Please design the right side member of a wheelbarrow frame. It links hand, ground and front end. Datum: ground level on the barrow's centreline, at the legs; x right, y forward, z up.

- The hand lifts with 241 N, about 50 mm before the rear end at (319, -609, 546).
- A rear cross member, its top at z 314, meets it near x 206, y 0.
- It stands at about y 94 on a 3 mm wear strip and carries 555 N there.
- A cross bar lies on its top at z 308, from y 420 to 470.
- An axle plate meets its underside at x 141, from y 535 to 645.
- A nose tube continues it from (141, 660), level and pointing forwards.
- The right tyre is 400 mm across, centred at y 590, z 200, with its inner face at x 238.

It lives outdoors and is hosed daily. We need 2,000 a year.

Hand, foot and front end can all be reached by one bent tube, so no weld has to carry the bending at the knee, where lifting bends it most. The hand's 241 N acts 568 mm from there, so 137 Nm; a 32 x 2 tube in S235 sees 103 MPa against 235.

Handle, leg and riser share one upright plane, turned out by 10.5 degrees. That brings the tube from x 319 at the hand to x 141 at the front, well inside the tyre. There it turns straight ahead into a level deck for the cross bar and the axle plate.

All four bends have a radius of 96 mm, three diameters, with straights between them for the bender. The foot's bend is the wear strip's seat. The rail is drilled after bending: an 8 mm hole behind the foot, and a 10 mm hole low on its outer side that leaves only about 3 mm of water. Both also vent the tube for hot-dip galvanising.

CAD program (CadQuery, mm):

```python
"""Right rail. The origin is the knee's corner, at (206, 0, 280) from the brief's datum; the axes point the same way."""

from math import cos, radians, sin, tan
import cadquery as cq

TUBE, TUBE_WALL, BEND_R = 32, 2, 96
LEG_X, SPLAY, KNEE_Z, RISER_SLOPE = 206, 10.5, 280, 52
HANDLE_L, HANDLE_SLOPE, HOLD_L, HOLD_SLOPE = 515, 29, 170, 5.5
RAIL_PAST_AXLE = 70
DRAIN, DRAIN_ANGLE = 8, 48
SUMP_ANGLE = 60  # a second drain, so far up the outer side of the foot's lowest point
SKID_T = 3
FLOOR_Z = 314
BAR_T = 6
VENT = 10
AXLE_Y = 590


def polar(length, angle):
    return cq.Vector(length * cos(radians(angle)), length * sin(radians(angle)), 0)


Z = cq.Vector(0, 0, 1)
DECK_Z, FOOT_Z = FLOOR_Z - BAR_T - TUBE / 2, SKID_T + TUBE / 2 + BEND_R
LEG = cq.Plane(origin=(LEG_X, 0, KNEE_Z), xDir=polar(1, 90 + SPLAY), normal=polar(1, SPLAY))
KNEE, FOOT = LEG.origin, LEG.toWorldCoords((BEND_R, FOOT_Z - KNEE_Z))
ELBOW = LEG.toWorldCoords(polar(HANDLE_L, 180 - HANDLE_SLOPE))
HANDLE_END = LEG.toWorldCoords(polar(HANDLE_L, 180 - HANDLE_SLOPE) + polar(HOLD_L, 180 - HOLD_SLOPE))
HEEL = cq.Vector(LEG_X, 0, FOOT_Z - BEND_R * tan(radians(45 + RISER_SLOPE / 2)))
CREST = HEEL + (LEG.xDir * (1 / tan(radians(RISER_SLOPE))) + Z) * (DECK_Z - HEEL.z)
RAIL_END = cq.Vector(CREST.x, AXLE_Y + RAIL_PAST_AXLE, DECK_Z)
RAIL = [p - KNEE for p in (HANDLE_END, ELBOW, KNEE, HEEL, CREST, RAIL_END)]
DRAIN_WAY = LEG.xDir * -sin(radians(DRAIN_ANGLE)) - Z * cos(radians(DRAIN_ANGLE))
SUMP_WAY = LEG.zDir * sin(radians(SUMP_ANGLE)) - Z * cos(radians(SUMP_ANGLE))
DRAINS = [(FOOT - KNEE + DRAIN_WAY * (BEND_R + TUBE / 2), DRAIN_WAY, DRAIN),  # mouth, way out, size
          (FOOT - KNEE - Z * BEND_R + SUMP_WAY * (TUBE / 2), SUMP_WAY, VENT)]


def bent_tube(corners, d, wall, radius):
    path = cq.Wire.makePolygon(corners).fillet(radius)
    return (
        cq.Workplane(cq.Plane(origin=corners[0], normal=corners[1] - corners[0]))
        .circle(d / 2)
        .circle(d / 2 - wall)
        .sweep(path, transition="transformed")
    )


part = bent_tube(RAIL, TUBE, TUBE_WALL, BEND_R)
for mouth, way, d in DRAINS:
    drain = cq.Workplane(cq.Plane(origin=mouth, normal=way)).circle(d / 2).extrude(TUBE / 4, both=True)
    part = part.cut(drain)

result = part
```
